A gear that turns at 900 rpm carries two stop pins, 1.2 mm thick, on a 5.3 mm radius, each with a ramp in front of it; the pawl lets them pass going forward and stops them in reverse. It swings on a fixed 1 mm steel pin 8.5 mm from the gear's axis, and a stopped pin's centre is 6.42 mm from that pivot. Call the line from pivot to stopped pin x: a spring, 1.6 mm across with 0.15 mm wire, pushes toward the gear with 0.15 N at x = 3 mm from a seat 4.1 mm outside the line, and a fixed stop stands at x = -0.6 mm, 2.4 to 3.4 mm to the gear's side. There is 1.95 mm of room along the pivot, a slip clutch limits the stopped load to 23 N, and 200,000 are needed a year.

Stopping should bend the pawl as little as possible, so its arm lies on the line from pin to pivot and works mainly as a strut: 23 N / (1.2 x 1.7 mm) = 11 MPa. It ends 0.08 mm short of the pin.

The end face leans by about 5 degrees, so that the pin draws the arm inward, never out. A tail 3.4 mm long, square to the arm, then bears on the fixed stop. The lean has a price: where the arm meets the boss, the push runs 0.42 mm off its middle and bends it with 23 N x 0.42 mm / (1.7 x 1.2² / 6 mm³) = 24 MPa. With the thrust that makes 35 MPa, about half of acetal's yield of some 65 MPa. The same tail sets the rest position against the spring.

Going forward, the ramps lift the arm's flank twice a turn, 1,800 times a minute at full speed. That calls for a light piece that slides dry on steel and nylon, so it is moulded in acetal.

The body is 1.7 mm thick and leaves 0.25 mm free along the pivot. The 1.1 mm bore sits in a round boss of 2.8 mm. A tapered peg, 0.9 mm long, keeps the spring in place.

The model, in CadQuery:

```python
"""Pawl. The ramps lift its flank going forward, and a pin meets its hooked end in reverse; then the tail bears on the fixed stop."""

import math
import cadquery as cq

PIN_D = 1
STOP_R = 5.3
STOP_D = 1.2
STOP_ANGLE = -14
PAWL_R, PAWL_ANGLE, PAWL_W, PAWL_TAIL, PAWL_FACE = 8.5, 35, 1.2, 3.4, (-3.2, -1.5)
SPRING_AT = 3
SPRING_D = 1.6
SPRING_WIRE = 0.15


def polar(r, angle):
    return r * math.cos(math.radians(angle)), r * math.sin(math.radians(angle))


PAWL_AT = cq.Vector(polar(PAWL_R, PAWL_ANGLE))
PAWL_REACH = cq.Vector(polar(STOP_R, STOP_ANGLE)) - PAWL_AT

w, end, t = PAWL_W / 2, PAWL_REACH.Length - STOP_D / 2 - 0.08, PAWL_FACE[1] - PAWL_FACE[0]

hub = cq.Workplane("XY").circle(1.4).extrude(t / 2, both=True)
arm = (
    cq.Workplane("XY")
    .polyline([(0, -w), (end + 0.05, -w), (end - 0.05, w), (0, w)])
    .close()
    .extrude(t / 2, both=True)
)
tail = (
    cq.Workplane("XY")
    .polyline([(-w, 0), (-w, -PAWL_TAIL), (w - 0.3, -PAWL_TAIL), (w, 0)])
    .close()
    .extrude(t / 2, both=True)
)
bore = cq.Workplane("XY").circle(PIN_D / 2 + 0.05).extrude(t, both=True)
spring_seat = (
    cq.Workplane("XY", origin=(SPRING_AT, w, 0))
    .polyline([(0, 0), (SPRING_D / 2 - SPRING_WIRE - 0.05, 0), (0.45, 0.9), (0, 0.9)])
    .close()
    .revolve(360, (0, 0, 0), (0, 1, 0))
)

pawl = hub.union(arm).union(tail).cut(bore).union(spring_seat)

result = pawl
```
